Inside a surveying telescope, a small motor moves the focusing lens and a circuit board serves the optics. Design the bracket that holds both to the optical barrel. Millimetres from the crossing of sight line and tilt axis: y along the sight line, x to the right, z up.

- Barrel: a rectangular middle, 33 wide and 29 high, from y 6 to 40. Four M3 threads in its underside at x ±13.5, y 11 and 35.
- Motor: 12 across, 32 long, axis at x 0, z −21.5, from y 7 to 39. It pushes with up to 20 N and must be removable.
- A light barrier, 5.5 × 6, is glued to the bracket's rear end beside the motor's shaft.
- Board: 92 × 103, upright, its inner face at x 24. Three M3 fixings at (y, z) 16, −23; 30, −23; 30, 6.
- Motor and bracket come off downward together.
- Free room: down to z −35.
- 500 a year.

Motor below and board beside the barrel call for an angle. It is milled from 6061-T6, with the motor's bore and the faces that seat on the barrel cut in one set-up, so the motor's axis lies true to the sight line.

The foot lies under the barrel from z −14.5 to −29. A 12.1 mm bore runs through its whole length for the motor. That leaves only 0.95 mm above the bore, but the barrel's flat backs it, and 1.45 mm below. An M3 set screw from the left grips the motor against its 20 N, and loosens to release it.

The side wall is 5.5 mm thick and rises to z 10, high enough for the upper board fixing. Its outer face at x 22 leaves 2 mm for spacers behind the board. Four 3.4 mm holes pass the screws upward through the foot, clear of the bore, so everything comes off from below.

CAD program (CadQuery, mm):

```python
"""Optics bench."""

import cadquery as cq

PITCH = {1.6: 0.35, 2: 0.4, 2.5: 0.45, 3: 0.5, 4: 0.7, 5: 0.8, 8: 0.75, 14: 1, 22: 1}

SADDLE = (33, 29)
SPLITTER_Y = 23
FOCUS_DROP = 21.5
BENCH_X, BENCH_Z0, BENCH_Z1, BENCH_Y0, BENCH_Y1 = 22, -29, 10, 7, 39  # an angle under and beside the saddle
METER_POSTS = [(16, -23), (30, -23), (30, 6)]

bench = (
    cq.Workplane("XZ", origin=(0, BENCH_Y1, 0))
    .polyline([
        (-SADDLE[0] / 2, BENCH_Z0),
        (BENCH_X, BENCH_Z0),
        (BENCH_X, BENCH_Z1),
        (SADDLE[0] / 2, BENCH_Z1),
        (SADDLE[0] / 2, -SADDLE[1] / 2),
        (-SADDLE[0] / 2, -SADDLE[1] / 2),
    ])
    .close()
    .extrude(BENCH_Y1 - BENCH_Y0)
)

# motor seat
bench = (
    bench.copyWorkplane(cq.Workplane("XZ", origin=(0, BENCH_Y1, 0)))
    .moveTo(0, -FOCUS_DROP)
    .circle(12.1 / 2)
    .cutBlind(BENCH_Y1 - BENCH_Y0 + 1)
)

# bench bolts
bench = (
    bench.copyWorkplane(cq.Workplane("XY", origin=(0, SPLITTER_Y, BENCH_Z0)))
    .rarray(27, 24, 2, 2)
    .circle(3.4 / 2)
    .cutBlind(15)
)

# motor clamp, tapped through into the motor seat
bench = (
    bench.copyWorkplane(cq.Workplane("YZ", origin=(-SADDLE[0] / 2, 0, 0)))
    .moveTo(SPLITTER_Y, -FOCUS_DROP)
    .circle(3 / 2)
    .cutBlind(11.7)
)

# meter posts: threads, then their pilot holes
meter_face = cq.Workplane("YZ", origin=(BENCH_X, 0, 0))
bench = (
    bench.copyWorkplane(meter_face)
    .pushPoints(METER_POSTS)
    .circle(3 / 2)
    .cutBlind(-6.5)
    .copyWorkplane(meter_face)
    .pushPoints(METER_POSTS)
    .circle((3 - PITCH[3]) / 2)
    .cutBlind(-(6.5 + 2 * PITCH[3]))
)

result = bench
```
